Background: a small circuit board with a battery sits behind a window in a robot's rear panel. The hatch closes that window and brings the board out with it when the cell is changed.

Requirements, in mm from the window's centre:
- Window 72 × 46 in a 3 mm steel panel, with M3 threads at (±41, 0).
- Board 68 × 42, held by four M3 standoffs at (±29, ±16). They are Ø4.2, pressed in, and flush with the hatch's outer face.
- Free area on the panel: 98 × 70.
- Load: hand forces only.
- Dry hall, visible face, matching the white panel.
- 500 a year.

Only hand forces act here, so the hatch is a flat plate of 1.5 mm DC01, laser cut and painted like the panel.

At 94 × 54 mm it overlaps the window by 11 mm at each end and 4 mm above and below. The end laps carry the two Ø3.4 screw holes at ±41 mm, outside the window. Two screws are enough for a cover this light and keep the battery change short.

Four Ø4.2 holes take the pressed standoffs. The standoffs are self-clinching: pressing them in makes the sheet flow into their groove, so the holes stay as the laser cuts them, to +0.08/0 mm, and need no reaming. The board then hangs on the hatch and passes the window with 2 mm to spare on every side. Corners are rounded to 4 mm.

CAD program (CadQuery, mm):

```python
"""Battery hatch."""

import cadquery as cq

CLEAR = {3: 3.4, 4: 4.5, 5: 5.5}
LID_T = 1.5
HATCH = (94, 54)
HATCH_SCREWS = [(-41, 0), (41, 0)]
BATTERY_SCREWS = [(-29, 16), (29, 16), (-29, -16), (29, -16)]
STANDOFF_D = 4.2

hatch = (
    cq.Workplane("XY")
    .rect(*HATCH)
    .extrude(LID_T)
    .edges("|Z")
    .fillet(4)
)
hatch = hatch.cut(
    cq.Workplane("XY").pushPoints(HATCH_SCREWS).circle(CLEAR[3] / 2).extrude(LID_T)
)
hatch = hatch.cut(
    cq.Workplane("XY").pushPoints(BATTERY_SCREWS).circle(STANDOFF_D / 2).extrude(LID_T)
)

result = hatch
```
